Two sensors look straight ahead through the upper chest of a patrol robot: an infrared thermometer and, 40 mm above it, a pickup for discharge sound. This part holds both level behind 16.6 mm holes in the 4 mm shell. Ahead of the body's upright axis the shell's outside is at about 122 mm by the lower hole and 104 mm by the upper, while a frame edge behind reaches 74 mm and must leave room for the leads. Each sensor is a 16 mm barrel with a rear flange 20 mm across and 2 mm thick; the barrels are 34 and 17 mm long, weigh 14 g at most, and should end just inside the shell's surface. Sensors must be exchangeable from behind; 100 holders a year.

The chest slopes but the sensors must look level, so the holder is a wedge. Its back is a flat upright plane 84 mm ahead of the axis, and its front is cut to the shell's inside, less 0.15 mm for glue. With both flanges on that plane, the barrels end at 118 and 101 mm, some 3 mm inside the outer surface on their axes. The slope still leaves the upper one's top edge about 1 mm proud. Behind the flanges about 8 mm stays free for the leads.

Two 16.2 mm bores run through a round-ended block 26 mm wide, which leaves walls of 4.9 mm. The bores keep the barrels level. During bonding the barrels just reach into the shell's holes and help to place the holder.

Printing in PETG, flat back on the bed, gives the sloped front with no support. With sensors this light, a spot of hot-melt glue at the flange holds them and lets go again for a change.

The part in CadQuery (millimetres):

```python
"""Chest sensor holder."""

import math
import cadquery as cq

BODY_ROWS = [
    (140, 270, 236, 229, 4.5, 48, 38),
    (200, 265, 230, 223, 4.5, 46, 36),
    (270, 257, 220, 213, 4.3, 42, 33),
    (350, 242, 206, 199, 4.0, 37, 29),
    (440, 219, 189, 182, 3.6, 31, 25),
    (530, 195, 172, 164, 3.3, 25, 21),
    (600, 178, 158, 151, 3.0, 20, 18),
    (655, 165, 147, 140, 2.8, 15, 16),
    (710, 154, 137, 130, 2.7, 0, 16),
    (772, 141, 126, 119, 2.6, 0, 16),
    (835, 130, 118, 112, 2.5, 0, 16),
    (870, 135, 119, 113, 2.5, 0, 16),
    (905, 155, 125, 118, 2.5, 0, 16),
    (945, 177, 133, 125, 2.5, 0, 16),
    (990, 189, 139, 130, 2.5, 0, 16),
    (1035, 188, 140, 131, 2.5, 0, 16),
    (1080, 182, 134, 127, 2.5, 0, 16),
    (1120, 175, 122, 118, 2.5, 0, 16),
    (1152, 167, 109, 107, 2.5, 0, 16),
    (1174, 155, 97, 96, 2.4, 0, 16),
    (1191, 135, 85, 85, 2.3, 0, 16),
    (1202, 110, 74, 74, 2.2, 0, 16),
    (1206, 86, 66, 66, 2.1, 0, 16),
    (1209, 68, 60, 60, 2, 0, 16),
    (1214, 58, 56, 56, 2, 0, 16),
    (1224, 55, 55, 55, 2, 0, 16),
    (1238, 55, 55, 55, 2, 0, 16),
    (1256, 55, 55, 55, 2, 0, 16),
]
BEARINGS_ROUND = (0, 1.5, 3.5, 6, 9.5, 14, 20, 27, 35, 43, 51, 60, 70, 80, 90)  # degrees from the front, closest at the groove
FORM_DRAFT = 3.5
GROOVE_ROOT = 12
FORMED_WALL = 4
BOND = 0.15  # glue line behind the shells
CHEST_SENSOR_Z, CHEST_SENSOR_D = (1121, 1161), 16
CHEST_SENSOR_Y = -84


def blended(rows):
    """The rows with one more between each two, on curves that never overshoot them."""
    steps = [math.dist(a[:4], b[:4]) for a, b in zip(rows, rows[1:])]
    rates = [[(v - u) / h for u, v in zip(a, b)] for a, b, h in zip(rows, rows[1:], steps)]
    inner = [[2 * p * q / (p + q) if p * q > 0 else 0 for p, q in zip(a, b)] for a, b in zip(rates, rates[1:])]
    first, last = [[2 * p - q if abs(q) < 2 * abs(p) else 0 for p, q in zip(rates[k], inner[k])] for k in (0, -1)]
    slopes = [first, *inner, last]
    out = [rows[0]]
    for k, h in enumerate(steps):
        out += [[(a + b) / 2 + h * (p - q) / 8 for a, b, p, q in zip(rows[k], rows[k + 1], slopes[k], slopes[k + 1])], rows[k + 1]]
    return out


def squircle(degrees, fullness):
    """The point of a unit rounded square at that bearing: across, and ahead."""
    s, c = math.sin(math.radians(degrees)), math.cos(math.radians(degrees))
    r = (abs(s) ** fullness + abs(c) ** fullness) ** (-1 / fullness)
    return r * s, r * c


def groove(x, depth, width):
    return depth * math.exp((GROOVE_ROOT - math.hypot(x, GROOVE_ROOT)) / width)


def skin(rows, point, bearings, axis, wall):
    """A smooth solid along axis through point(bearing, *row); with a wall, the room that lies so far inside it."""
    rows, axis, wires = blended(rows), cq.Vector(axis), []
    for k, row in enumerate(rows):
        before, after = rows[max(k - 1, 0)], rows[min(k + 1, len(rows) - 1)]
        end = (k == 0) - (k == len(rows) - 1)
        middle = (point(90, *row) + point(-90, *row)) * 0.5
        points = []
        for b in bearings:
            here = point(b, *row)
            along = cq.Vector(0, 0, 0)
            for v in (point(b, *after) - here, here - point(b, *before)):
                if v.Length:
                    along = along + v.normalized()
            inward = (point(b + 0.1, *row) - point(b - 0.1, *row)).cross(along).normalized()
            inward = inward * math.copysign(1, inward.dot(middle - here))
            if end:
                inward = inward + axis * (end - inward.dot(axis))
            points.append(here + inward * wall)
        curve = cq.Edge.makeSpline(points, parameters=[float(b) for b in bearings])
        wires.append(cq.Wire.assembleEdges([curve, cq.Edge.makeLine(points[-1], points[0])]))
    return cq.Solid.makeLoft(wires)


def body_skin(wall=0):
    """Front of the body, running on past seam, hem and neck, where it is trimmed."""

    def point(bearing, z, half, front, back, fullness, depth, width):
        across, ahead = squircle(bearing, fullness)
        across = across if ahead > 0 else math.copysign(1, across)
        y = ahead * front
        x = across * (half - y * math.tan(math.radians(FORM_DRAFT)))
        return cq.Vector(x, groove(x, depth, width) * ahead - y, z)

    quarter = (*BEARINGS_ROUND, 101)
    return skin(BODY_ROWS, point, (*(-b for b in quarter[:0:-1]), *quarter), (0, 0, 1), wall)


def lining():
    """The room inside the front body shell, less the glue line."""
    return body_skin(FORMED_WALL + BOND)


eyes = [(0, z) for z in CHEST_SENSOR_Z]
low, high = CHEST_SENSOR_Z
holder = (
    cq.Workplane("XZ", origin=(0, CHEST_SENSOR_Y, 0))
    .pushPoints([(0, (low + high) / 2)])
    .slot2D(high - low + 26, 26, 90)
    .extrude(60)
    .pushPoints(eyes)
    .circle((CHEST_SENSOR_D + 0.2) / 2)
    .cutBlind(60)
    .intersect(cq.Workplane(obj=lining()))
)

result = holder
```
